Under the hatch of a robot vehicle we want a backing panel. It closes the hatch's decorative cut-outs and presses a foam seal onto the compartment below.

Origin: middle of the deck opening's front edge, with x sideways and y rearward. The opening is 278 x 1,022 mm with 8 mm corners, and the panel lies inside it. The hatch plate lies directly on the panel and is bedded in sealant. Its M4 screws come from above at x 0 and ±108, y 17 and 1,005, and at x ±88, y 328, 517 and 706. Nobody can hold a nut from below. The plate itself is 2 mm thick and screwed to the deck along x ±146; between y 155 and 870 it is open from x -60 to 60.

The compartment's rim lies 6.5 mm under the panel. It spans x ±137 and y 320 to 673. Foam 10 mm thick when free is stuck under the panel. It lies on this rim and on the frame's cross tubes in front of it and behind it, which are just as high; the rear one is 25 mm wide and covered whole. No payload rests here, but people lean on it. It is used outdoors, 100 a year.

Stiffness matters more than strength, because the panel must squeeze 10 mm foam to 6.5 mm all round the rim. A flat sheet of 5052-H32 aluminium, 2 mm thick, does that along the sides, close to the hatch plate's screws. It is laser-cut and needs no bend.

Where the foam runs across, the sheet alone is too soft. Squeezed to 6.5 mm, common closed-cell foam pushes back with about 0.05 N/mm², which makes 1.25 N per mm on the 25 mm cross tube. The span between the plate's screws is 292 mm, and about 370 mm of the sheet's length helps to carry it (I = 247 mm⁴). Under a steady push it would rise 5 x 1.25 x 292⁴ / (384 x 70,000 x 247) = 7 mm. The foam slackens as the sheet rises, so they would balance at about 2 mm, and the foam would stay some 8.5 mm thick in the middle.

So two stiffeners are riveted under the sheet just inside the foam, at y 334 to 359 and y 642 to 667. They are square aluminium tubes 25 x 25 x 2 mm, 250 mm long (I = 16,345 mm⁴). Under the same push a stiffener bends only 5 x 1.25 x 292⁴ / (384 x 70,000 x 16,345) = 0.1 mm. The sheet reaches 28 mm from the rivets to the middle of the rear cross tube, and 17 mm the other way to the stiffener's far edge. That adds 1.25 x 28² x (28 + 17) / (3 x 70,000 x 0.67) = 0.3 mm. At worst the foam is then about 6.9 mm thick, 0.4 mm short of the full squeeze. An open angle would twist, because the foam pushes beside it. The stiffeners hang 18.5 mm into the compartment.

Six countersunk blind rivets of 3.2 mm hold each stiffener. Their heads lie flush, so that the hatch plate lies flat, and they are of the closed-end kind, which lets no rain through. The clinch nuts are pressed in first, because two of them sit only 2 mm from the front stiffener. The model shows sheet and stiffeners as one piece.

It measures 277 x 1,016 mm. Sideways that leaves only 0.5 mm to the opening on each side, because the rim reaches x 137 and the foam must be backed right over it: the panel covers it by 1.5 mm. Lengthwise nothing needs such a close fit, so 3 mm stays free at each end. The corners follow the opening's 8 mm radius.

The twelve screw holes are 5.4 mm, for M4 clinch nuts pressed in from below. The nuts stay with the panel, so the screws can be driven from above.

The part in CadQuery (millimetres):

```python
"""Hatch panel."""

import cadquery as cq

CLINCH = {4: (5.4, 7.9, 2), 5: (6.4, 8.7, 2)}  # thread: hole, body, height
OPENING_HALF, OPENING_Y = 139, (0, 1022)  # compartment and battery come out through it
HATCH_T = 2
HATCH_PANEL_HALF = OPENING_HALF - 0.5  # it backs the foam on the compartment's rim
PANEL_SCREWS = [(x, y) for x in (-108, 0, 108) for y in (17, 1005)] + [(x, y) for x in (-88, 88) for y in (328, 517, 706)]
STIFFENER, STIFFENER_WALL, STIFFENER_L, STIFFENER_Y = 25, 2, 250, (346.5, 654.5)  # square tubes, just inside the foam
RIVETS = [(x, y) for x in (-115, -69, -23, 23, 69, 115) for y in (342, 659)]  # on the foam's side of each stiffener
RIVET_HOLE, RIVET_HEAD = 3.3, 6.5  # closed-end blind rivets 3.2, countersunk 120 degrees


panel = (
    cq.Workplane("XY", origin=(0, (OPENING_Y[0] + OPENING_Y[1]) / 2, 0))
    .rect(2 * HATCH_PANEL_HALF, OPENING_Y[1] - OPENING_Y[0] - 6)
    .extrude(HATCH_T)
    .edges("|Z")
    .fillet(8)
    .faces(">Z")
    .workplane(origin=(0, 0, HATCH_T))
    .pushPoints(PANEL_SCREWS)
    .hole(CLINCH[4][0])
)

# riveted on; drawn as one with the sheet
centres = [(y, 0) for y in STIFFENER_Y]
stiffeners = (
    cq.Workplane("YZ", origin=(-STIFFENER_L / 2, 0, -STIFFENER / 2))
    .pushPoints(centres)
    .rect(STIFFENER, STIFFENER)
    .pushPoints(centres)
    .rect(STIFFENER - 2 * STIFFENER_WALL, STIFFENER - 2 * STIFFENER_WALL)
    .extrude(STIFFENER_L)
)

# through the sheet and the stiffener's upper wall
result = (
    panel.union(stiffeners)
    .faces(">Z")
    .workplane(origin=(0, 0, HATCH_T))
    .pushPoints(RIVETS)
    .cskHole(RIVET_HOLE, RIVET_HEAD, 120, depth=HATCH_T + STIFFENER / 2)
)
```
